- Job: lead air that arrives from all sides into the neck of a centrifugal fan wheel, and part the suction side from the discharge side.
- Datum: the fan's axis and the plane of the four post ends that this part is clamped against. Depths run from there towards the wheel.
- Posts: 11 mm across, on a 195 mm circle, each with an M6 screw passing through.
- Wheel neck: turns at up to 3,600 rpm. Its edge lies at depth 8.8, with an inside radius of 64.8 mm, widening to 65.5 mm at depth 11.8.
- Rotor inside the neck: 95 mm across.
- Room: 240 mm across.
- Air: 5 m³/min or more, 40 °C, with oil mist.
- Quantity: 20,000 a year.

The part is a shallow dish, so I draw it from 0.8 mm DC01, trim it at throat and rim, pierce it and zinc plate it against rust. The flange is 216 mm across, which leaves 7 mm of metal outside the screw holes. The holes are 6.6 mm, the normal clearance for M6.

The bell mouth has a radius of 15.8 mm on its air side, about an eighth of the throat's 121 mm bore, so the air can follow the turn. The throat ends at depth 11.8 and so dips 3 mm into the neck. The smallest distance to the turning edge is 1.9 mm. The screw holes allow 0.3 mm of shift, and the wheel still runs clear. A closer gap would leak less but leave less room for run-out and for the tolerances of two pressings.

The part in build123d (millimetres):

```python
"""Inlet ring. Z runs along the fan's axis, away from the wheel. The face that meets the posts lies at Z = 69.8, so depth is 69.8 - Z."""

from build123d import *

SHEET = 0.8
RING_D, RING_Z = 216, 69
BELL_START, BELL_R = 75.8, 15
BELL_ARC, THROAT_Z = 76, 58
POSTS, BOLT_CIRCLE, BOLT_HOLE = 4, 195, 6.6  # ISO 273 clearance for the spindle motor's M6 screws


def drawn_shell(line, thickness, side=Side.LEFT):
    """A round pressing. The metal lies on one side of its line (r, z)."""
    with BuildPart() as shell:
        with BuildSketch(Plane.XZ):
            with BuildLine():
                add(line)
                offset(amount=thickness, side=side)
            make_face()
        revolve()
    return shell.part


RING_LINE = (CenterArc((BELL_START, RING_Z - BELL_R), BELL_R, 90 + BELL_ARC, -BELL_ARC)
             + Line((BELL_START, RING_Z), (RING_D / 2, RING_Z)))

with BuildPart() as ring:
    add(drawn_shell(RING_LINE, SHEET))
    split(bisect_by=Plane.XY.offset(THROAT_Z))
    with PolarLocations(BOLT_CIRCLE / 2, POSTS):
        Hole(BOLT_HOLE / 2)

result = ring.part
```
